This cap closes the back of a robot's cast elbow housing, over plugs and hose joints whose slack needs at least 15 mm of depth behind the opening. Taking the forearm's roll axis and the housing's flat rear face as datum, that face is 108 mm wide and runs from 49 mm above to 74 mm below the axis, with 38 mm corner radii, a 5 mm rim and M4 threads 44 mm to either side at 20 mm above and 45 mm below; a 1 mm rubber gasket between them is squeezed to 0.8 mm. The elbow swings about a cross axis 64 mm ahead of the face and 25 mm below the datum, where nothing may reach further than 112 mm from it, and the cap, 150 a year, takes knocks and wet wiping but no working load.

Swing decides the shape. The cap stands 22 mm off the housing's face, and with a square edge its top corner would pass 113 mm from the elbow's axis. A 19 mm outer radius brings that down to about 105 mm.

A deep rounded shell like this suits a sand casting in A356; 150 a year would not pay for a die. The sides are 5 mm thick, to match the housing's rim and give the gasket a seat, and lean 2.4° so that the pattern draws. The back is 3.5 mm thick, which leaves 18.5 mm of depth inside.

Four 12 mm bosses carry the M4 screws. Their 8 mm counterbores stop 9 mm above the housing's face, so the heads lie deep in the cap where nothing catches them, and 8.2 mm of metal takes the clamping force.

The model, in FreeCAD:

```python
"""Elbow cap. The origin lies on the roll axis in the housing's rear face; z points to the rear and y up."""

import math
import FreeCAD as App
import Part
from FreeCAD import Vector

DRAFT = math.tan(math.radians(1.2))
WALL, COVER_WALL = 5, 3.5
GASKET_GAP = 0.8
CLEAR = {3: 3.4, 4: 4.5, 5: 5.5, 6: 6.6, 8: 9, 10: 11, 12: 13.5}
Z = Vector(0, 0, 1)


def outline(circles, z, inset=0):
    """A wire of four quarter arcs and their tangents, anticlockwise round circles (x, y, r)."""
    arcs = [
        Part.Circle(Vector(x, y, z), Z, r - inset).toShape(k * math.pi / 2, (k + 1) * math.pi / 2)
        for k, (x, y, r) in enumerate(circles)
    ]
    edges = []
    for arc, following in zip(arcs, arcs[1:] + arcs[:1]):
        edges += [arc, Part.makeLine(arc.Vertexes[-1].Point, following.Vertexes[0].Point)]
    return Part.Wire(edges)


def oblong(x0, x1, y0, y1, r):
    return [(x1 - r, y1 - r, r), (x0 + r, y1 - r, r), (x0 + r, y0 + r, r), (x1 - r, y0 + r, r)]


def dish(circles, height, edge):
    """A drafted prism with its far edge rounded."""
    solid = Part.makeLoft([outline(circles, 0), outline(circles, height, 2 * DRAFT * height)], True, True)
    far = [e for e in solid.Edges if e.BoundBox.ZMin > height - 0.01]
    return solid.makeFillet(edge, far)


CAP_DEPTH, CAP_EDGE = 22, 19
CAP_SHAPE = oblong(-54, 54, -74, 49, 38)
window = [(x, y, r - WALL) for x, y, r in CAP_SHAPE]
screws = ((44, 20), (-44, 20), (-44, -45), (44, -45))
screw = 4
grip = 9  # of the screws

skin = dish(CAP_SHAPE, CAP_DEPTH, CAP_EDGE)
part = skin.cut(Part.makeBox(200, 200, 100, Vector(-100, -100, GASKET_GAP - 100)))

room = dish(window, CAP_DEPTH - COVER_WALL, CAP_EDGE - 4)
for x, y in screws:
    d = 3 * screw
    boss = Part.makeCone(d / 2, d / 2 + 2 * DRAFT * CAP_DEPTH, CAP_DEPTH, Vector(x, y, 0))
    if x < 0:
        boss.rotate(Vector(x, y, 0), Z, 180)  # keeps the seam inside the wall
    room = room.cut(boss)
part = part.cut(room)

for x, y in screws:
    # screw holes
    part = part.cut(Part.makeCylinder(CLEAR[screw] / 2, grip, Vector(x, y, GASKET_GAP)))
    # counterbores
    part = part.cut(Part.makeCylinder(screw, CAP_DEPTH - grip, Vector(x, y, grip)))

result = part.removeSplitter()
Part.show(result)
```
